We need the piece that joins a robot's forearm to the reducer that rolls it. 100 a year.

Heights are from the face of the reducer's output, toward the forearm; y and z lie across the axis.
- Output: 76 across, stands 4 proud of the still case; eight M4 threads on a 57 circle.
- Forearm: a bore of 120 slides over the joint, and its inner face comes to rest at 11. Four M6 screws come through it at y, z = ±37.5. A 5 mm pin at y = -45, z = 26 sets its angle.
- A plastic cable liner passes through the middle. Its collar, 35.9 across and 8 thick, stands on the output's face and must be held there.

The reducer twists with up to 134 N m, and the stretched forearm and tool bend the joint with about 80 N m at rest.

The two bolt patterns can't share holes, so a disc goes between them: first onto the reducer, then the forearm onto the disc. Everything is round and must run true, so it is turned from 6061 bar.

A recess of 76, 3 deep, drops over the output and centres the disc, 1 mm clear of the case. Outside it measures 119.9 for the forearm's bore. It is 14 thick at the rim, so the M6 screws have ample thread.

The eight M4 heads are sunk 5, below the face that the forearm rests on, and clamp 6 mm of metal. At 5 kN each they hold 8 × 5,000 × 0.15 × 0.0285 = 171 N m by friction, against the 134.

The middle is bored 36 for the collar and narrows to 30 over the last 3 mm. That lip shuts the liner in against the reducer without a screw. The pin's hole is a press fit, 10 deep. Anodising protects the surface.

The part in build123d (millimetres):

```python
"""J4 flange. The finished piece has z = 0 on the face of the reducer's output and z toward the forearm; its x and y are the brief's y and z."""

import math
from typing import NamedTuple
from build123d import *

WIDE_FIT = 0.1
PIN_FIT = 0.02  # a dowel's hole is so much smaller where it is pressed in, and so much larger where it slides
GASKET = 2
X, Y, Z = Vector(1, 0, 0), Vector(0, 1, 0), Vector(0, 0, 1)
PITCH = {3: 0.5, 4: 0.7, 5: 0.8, 6: 1, 8: 1.25, 10: 1.5, 12: 1.75, 16: 2}
TAP_DRILL = {3: 2.5, 4: 3.3, 5: 4.2, 6: 5, 8: 6.8, 10: 8.5, 12: 10.2, 16: 14}
CLEARANCE = {3: 3.4, 4: 4.5, 5: 5.5, 6: 6.6, 8: 9, 10: 11, 12: 13.5, 16: 18}
COUNTERBORE = {3: 6.5, 4: 8, 5: 10, 6: 11, 8: 15, 10: 18, 12: 20, 16: 30}
HARD_WASHERS = {10: (10.5, 20, 2), 12: (13, 24, 2.5)}  # ISO 7089, 300 HV


class Cut(NamedTuple):
    """Round features of one size. kind: drill, sink (flat bottom), tap, ream, bore, seat (H7) or face."""
    kind: str
    spots: list  # the middle of each mouth
    out: Vector  # the way that the mouths look
    d: float
    depth: float
    free: float = 0  # the diameter that is open before
    lead: float = 0  # lead-in chamfer
    pilot: float = 0  # a tapped hole is drilled so much deeper
    fine: float = 0  # the pitch of a fine thread

    @property
    def pitch(self):
        return self.fine or PITCH[self.d]

    @property
    def tap_drill(self):
        return self.d - self.fine if self.fine else TAP_DRILL[self.d]


class Pocket(NamedTuple):
    """A milled outline. kind: pocket, window, or face where the cutter runs off the edges."""
    kind: str
    plane: Plane
    outline: list
    depth: float

    @property
    def out(self):
        return self.plane.z_dir


class Screws(NamedTuple):
    """A set of socket cap screws: their heads bear on spots and look along out; they clamp grip."""
    size: int
    length: int
    spots: list
    out: Vector
    grip: float

    def under(self, depth):
        return [Vector(p) - self.out * depth for p in self.spots]

    def holes(self, sink=0):
        """The clamped piece's holes, with counterbores if sink is given."""
        sunk = [Cut("sink", self.under(-sink), self.out, COUNTERBORE[self.size], sink)] if sink else []
        return sunk + [Cut("drill", self.under(0), self.out, CLEARANCE[self.size], self.grip + 0.5)]

    def washer_seats(self, sink):
        """The clamped piece's holes, counterbored for a hardened washer under each head."""
        _, outside, thick = HARD_WASHERS[self.size]
        return [Cut("sink", self.under(-sink), self.out, outside + 1, sink + thick), Cut("drill", self.under(thick), self.out, CLEARANCE[self.size], self.grip - thick + 0.5)]

    def taps(self, through=0):
        """The other piece's tapped holes: blind, or through a wall of that thickness."""
        pitch = PITCH[self.size]
        depth = through or math.ceil(self.length - self.grip + 2 * pitch)
        return [Cut("tap", self.under(self.grip), self.out, self.size, depth, pilot=0 if through else math.ceil(2.5 * pitch))]

    def over_gasket(self):
        return self._replace(grip=self.grip + GASKET)

    def moved(self, place):
        return self._replace(spots=[point(place, p) for p in self.spots], out=way(place, self.out))


def point(place, p):
    return (place * Pos(Vector(p))).position


def way(place, v):
    return point(place, v) - place.position


def facing(at, out):
    """A place whose z looks along out."""
    return Plane(Vector(at), x_dir=Y if abs(out.X) > 0.9 else (X - out * out.X), z_dir=out).location


def ring(at, out, circle, count, first=None):
    """Evenly spaced spots on a bolt circle; they straddle the axes unless first is given."""
    angles = [(180 / count if first is None else first) + 360 * k / count for k in range(count)]
    return [point(facing(at, out) * Rot(0, 0, a), (circle / 2, 0, 0)) for a in angles]


def tangents(circles, grow=0):
    """Round circles (x, y, r; anticlockwise, r < 0 where it is hollow): each arc's start, middle, end and radius."""
    normals = [math.atan2(y1 - y0, x1 - x0) - math.acos((r0 - r1) / math.hypot(x1 - x0, y1 - y0))
               for (x0, y0, r0), (x1, y1, r1) in zip(circles, circles[1:] + circles[:1])]
    arcs = []
    for (x, y, r), a, b in zip(circles, normals[-1:] + normals, normals):
        sweep = (b - a) % math.tau if r > 0 else -((a - b) % math.tau)
        arcs.append((*[(x + (r + grow) * math.cos(t), y + (r + grow) * math.sin(t)) for t in (a, a + sweep / 2, b)], r + grow))
    return arcs


def band(circles, grow=0):
    """The face inside a band that is laid round circles."""
    arcs = tangents(circles, grow)
    edges = [e for arc, after in zip(arcs, arcs[1:] + arcs[:1]) for e in (Edge.make_three_point_arc(*arc[:3]), Edge.make_line(arc[2], after[0]))]
    return Face(Wire(edges))


def turned(profile, place=Location()):
    """A solid of revolution about z from (radius, z) or (radius, z, corner radius)."""
    face = Face(Wire.make_polygon([(p[0], 0, p[1]) for p in profile]))
    for r, z, corner in (p for p in profile if len(p) == 3):
        face = face.fillet_2d(corner, [face.vertices().sort_by_distance((r, 0, z))[0]])
    return Solid.revolve(face, 360, Axis.Z).moved(place)


def cutters(cuts):
    """The room that machined features take."""
    solids = []
    for c in cuts:
        if isinstance(c, Pocket):
            solids.append(Solid.extrude(c.plane * band(c.outline), c.plane.z_dir * -c.depth))
            continue
        r = c.d / 2
        mouth = [(r + c.lead + 0.2, 0.2), (r, -c.lead)] if c.lead else [(r, 0)]
        floor = [(c.tap_drill / 2, -c.depth), (c.tap_drill / 2, -c.depth - c.pilot)] if c.pilot else []
        tool = turned([(0, mouth[0][1]), *mouth, (r, -c.depth), *floor, (0, -c.depth - c.pilot)])
        solids += [tool.moved(facing(p, c.out)) for p in c.spots]
    return solids


class Servo(NamedTuple):
    label: str
    frame: int
    spigot: tuple  # diameter, height
    circle: int
    screw: int
    flange: int
    shaft: tuple  # diameter, length
    key: int
    lengths: tuple  # stator, brake, encoder
    socket: tuple  # diameter, height
    grams: int
    leads: bool = False  # in place of sockets, two leads leave along the frame toward the shaft


class Reducer(NamedTuple):
    label: str
    flange: tuple  # diameter, thickness
    circle: int
    screw: int
    body: tuple  # diameter, length below the flange, top
    output: tuple  # diameter, face
    out_spots: list
    out_screw: int
    shaft: tuple  # the input: diameter, length below the flange
    grams: int
    bore: int = 0  # of a hollow unit
    in_circle: float = 0
    in_screw: int = 0
    servo: Servo = None  # whose keyed shaft the input takes
    dowels: tuple = None  # two in the output: x, diameter
    screws: int = 8  # round the flange
    vent: tuple = None  # where grease leaves through the output


J4_REDUCER = Reducer("strain wave reducer, hollow, 115 flange, 100 to 1, 67 N m", (115, 9), 102, 4, (90, 27, 17), (76, 21), ring((0, 0, 0), Z, 57, 8), 4, (42, 33), 1970, 29, 35.5, 3)


def output_screws(u, length, grip):
    return Screws(u.out_screw, length, [p + Z * (u.output[1] + grip) for p in u.out_spots], Z, grip)


J4_SEAT = 284
J4_OUT_X = J4_SEAT + J4_REDUCER.output[1]
J4_FLANGE_D, J4_FLANGE_THICK, J4_FLANGE_BORE, LINER_COLLAR, HUB_WALL = 120, 11, 36, 8, 10
J4_OUT_AT = facing(X * J4_SEAT, X)
J4_FLANGE_AT = facing(X * J4_OUT_X, X)
J4_OUT_SCREWS = output_screws(J4_REDUCER, 14, 6).moved(J4_OUT_AT)
HUB_HEADS, HUB_SQUARE = J4_OUT_X + J4_FLANGE_THICK + HUB_WALL, 37.5  # four screws draw the forearm onto its flange
HUB_SCREWS = Screws(6, 20, [(HUB_HEADS, y, z) for z in (HUB_SQUARE, -HUB_SQUARE) for y in (HUB_SQUARE, -HUB_SQUARE)], X, HUB_WALL)
HUB_DOWEL, HUB_DOWEL_SIZE, HUB_DOWEL_SEAT = Vector(J4_OUT_X + J4_FLANGE_THICK, -45, 26), (5, 16), 10
J4_FLANGE_PROFILE = [(J4_FLANGE_BORE / 2 + 0.5, 0), (J4_REDUCER.output[0] / 2, 0), (J4_REDUCER.output[0] / 2, -2.5), (J4_REDUCER.output[0] / 2 + 0.5, -3), ((J4_FLANGE_D - WIDE_FIT) / 2, -3),
                     ((J4_FLANGE_D - WIDE_FIT) / 2, J4_FLANGE_THICK - 1), (J4_FLANGE_D / 2 - 1, J4_FLANGE_THICK), (J4_FLANGE_BORE / 2 - 3, J4_FLANGE_THICK),
                     (J4_FLANGE_BORE / 2 - 3, LINER_COLLAR), (J4_FLANGE_BORE / 2, LINER_COLLAR), (J4_FLANGE_BORE / 2, 0.5)]
J4_FLANGE_CUTS = [*J4_OUT_SCREWS.moved(J4_FLANGE_AT.inverse()).holes(sink=J4_FLANGE_THICK - J4_OUT_SCREWS.grip),
                  *HUB_SCREWS.moved(J4_FLANGE_AT.inverse()).taps(through=J4_FLANGE_THICK + 3), Cut("ream", [point(J4_FLANGE_AT.inverse(), HUB_DOWEL)], Z, HUB_DOWEL_SIZE[0] - PIN_FIT, HUB_DOWEL_SEAT)]
profile = J4_FLANGE_PROFILE
cuts = J4_FLANGE_CUTS

with BuildPart() as piece:
    with BuildSketch(Plane.XZ):
        Polygon(*profile, align=None)
    revolve(axis=Axis.Z)
    if cuts:
        add(cutters(cuts), mode=Mode.SUBTRACT)

result = piece.part
```
